Two rear corner posts carry a robot arm's base plate above the deck. Measure across each post from its inner corner, with x and y pointing outward.

- Deck and base plate are 161 mm apart. Both have 6.6 mm holes at (20, 20), (20, 60) and (60, 20).
- M6 screws reach 16 mm into the post from below and 14.5 mm from above.
- The inner corners of the two posts are 120 mm apart.
- The arm weighs about 260 N with its load, and can put 180 N m on the plate in any horizontal direction.
- A 4 mm pane meets each inner face, with its middle plane 65 mm from the inner corner. It reaches 4.5 mm into the post and wears foam with 1.5 mm walls.
- Camera brackets are screwed to the outer faces, 20 mm from the inner corner, at heights set on assembly.
- The turret's outer corner is rounded, and the post must stay within 80 × 80 mm.
- 10 a year are needed.

One constant section can do all these jobs, so the post is sawn from hollow 6063 profile, tapped at both ends in a jig and anodised.

Three cores stand where the screws come. Each is tapped M6, 20 mm deep, which leaves room beyond the 16 mm screws. When the arm tips toward the front, the plate pivots on the posts' inner edge. The hardest-loaded screw then takes 180,000 × 60 / (2 × 60² + 4 × 20²) = 1.2 kN, which is little for an M6 thread 14.5 mm deep. Webs 2.5 mm thick tie the cores to walls of the same thickness.

Slots in the two inner faces take the panes. They are 6.1 mm deep for 4.5 mm of glazing and 1.5 mm of foam, and 6.2 mm wide to squeeze the foam. Slots of the same form in the outer faces hold nuts for the brackets at any height. The outer corner has a 56 mm radius.

The model, in CadQuery:

```python
"""Rear turret post."""

import math
import cadquery as cq

PITCH = {2.5: 0.45, 3: 0.5, 4: 0.7, 5: 0.8, 6: 1, 8: 1.25}  # ISO coarse threads
CLEARANCE, FLOOR_T, DECK_T, RAIL, WINDOW_H = 90, 5, 4, 20, 80
FLOOR_Z = CLEARANCE + FLOOR_T
WINDOW_Z = FLOOR_Z + RAIL
FRAME_TOP = WINDOW_Z + WINDOW_H + RAIL
DECK_Z = FRAME_TOP + DECK_T
SLOT, SLOT_LIP, SLOT_WIDE, SLOT_DEEP, WEB = 6.2, 1.8, 11, 6.1, 1.6  # 20-series T-slot
TURRET_POST, TURRET_POST_R, TURRET_SLOT, SILL, TOP_T, TOP_Z = 80, 56, 20, 30, 6, 398
ARM_PLATE_T = 12


def slot_points(deep=SLOT_DEEP, wide=SLOT_WIDE, lip=SLOT_LIP, half=RAIL / 2):
    """A T-slot in the face y = 0, reaching toward -y."""
    flank = half - WEB / math.sqrt(2)
    side = [(SLOT / 2, 1), (SLOT / 2, -lip), (wide / 2, -lip), (wide / 2, wide / 2 - flank), (flank - deep, -deep)]
    return [(-x, y) for x, y in side] + side[::-1]


TURRET_CORES = [(TURRET_SLOT, TURRET_SLOT), (TURRET_SLOT, TURRET_POST - TURRET_SLOT), (TURRET_POST - TURRET_SLOT, TURRET_SLOT)]


def rounded_post(low, high, radius, length):
    """A square bar from (low, low) to (high, high), round at the far corner."""
    return (
        cq.Workplane("XY", origin=(low, low, 0))
        .rect(high - low, high - low, centered=False)
        .extrude(length / 2, both=True)
        .edges(">X and >Y")
        .fillet(radius)
    )


def make_post(size, radius, slot_at, cores, thread, wall, length, deep):
    """A corner profile from (0, 0) to (size, size), round at the far corner, with slots in its outer and inner faces."""
    slots = [(slot_at, size, 0), (size, slot_at, -90), (0, size - SILL / 2, 90), (size - SILL / 2, 0, 180)]
    slot = cq.Workplane("XY").polyline(slot_points(half=RAIL / 2 + 1)).close().extrude(length / 2, both=True)
    slot_wall = cq.Workplane("XY", origin=(0, -SLOT_DEEP / 2, 0)).box(SLOT_WIDE + 2 * wall, SLOT_DEEP + 2 * wall, length)

    room = rounded_post(wall, size - wall, radius - wall, length)
    for x, y, angle in slots:
        room = room.cut(slot_wall.rotate((0, 0, 0), (0, 0, 1), angle).translate((x, y, 0)))
    room = room.cut(cq.Workplane("XY").pushPoints(cores).circle(thread / 2 + wall).extrude(length / 2, both=True))
    # a web ties each core to the walls
    room = room.cut(cq.Workplane("XY", origin=(slot_at, size / 2, 0)).box(wall, size, length))
    room = room.cut(cq.Workplane("XY", origin=(size / 2, slot_at, 0)).box(size, wall, length))

    post = rounded_post(0, size, radius, length).cut(room)
    for x, y, angle in slots:
        post = post.cut(slot.rotate((0, 0, 0), (0, 0, 1), angle).translate((x, y, 0)))
    post = post.cut(
        cq.Workplane("XY").pushPoints(cores).circle((thread - PITCH[thread]) / 2).extrude(length / 2, both=True)
    )
    threads = cq.Workplane("XY", origin=(0, 0, -length / 2)).pushPoints(cores).circle(thread / 2).extrude(deep)
    return post.cut(threads).cut(threads.mirror("XY"))


FRONT_POST_H = TOP_Z - TOP_T - DECK_Z
REAR_POST_H = FRONT_POST_H - ARM_PLATE_T

result = make_post(TURRET_POST, TURRET_POST_R, TURRET_SLOT, TURRET_CORES, 6, 2.5, REAR_POST_H, 20)
```
